An inspection drone carries a crossbar with a post at each end, pointing at the wall. If the drone swings round, a post touches first. This piece covers its tip.
- Post: 8 mm in diameter, 18 mm free length, the last millimetre tapering to 7 mm. No groove or thread.
- Must hold without adhesive, and be replaceable by hand.
- Touches painted steel with up to 25 N, sometimes sliding, and must not mark it.
- The pilot must see it from the ground against a dark hull.
- Sun, rain and couplant gel.
- 120 a year.

Soft contact and a grip without glue both call for an elastic piece, so it is a cup of red silicone, which also stands sun and rain.

The bore is 7.7 mm for an 8 mm post: stretched by 4%, the cup holds itself on and still pulls off by hand. It is 16 mm deep and stops about 2 mm short of the post's foot. The closed end is 3 mm thick and the side about 2 mm.

A 3 mm radius round the nose lets it slide over paint without catching an edge. Met square on, the flat left inside that radius, 5.6 mm across, spreads 25 N to about 1 MPa.

Outside, the diameter falls from 12 to 11.6 mm toward the nose, so the cap leaves its two-part mould easily.

CAD program (CadQuery, mm):

```python
"""Red cap."""

import cadquery as cq

CAP_D = 12
CAP_X = (7, 26)

length = CAP_X[1] - CAP_X[0]
cap = (
    cq.Workplane("XZ")
    .polyline([(0, 0), (CAP_D / 2, 0), ((CAP_D - 0.4) / 2, length), (0, length)])
    .close()
    .revolve(360, (0, 0, 0), (0, 1, 0))
    .faces(">Z")
    .edges()
    .fillet(3)
)
cap = cap.cut(cq.Workplane("XY").circle(7.7 / 2).extrude(length - 3))

result = cap
```
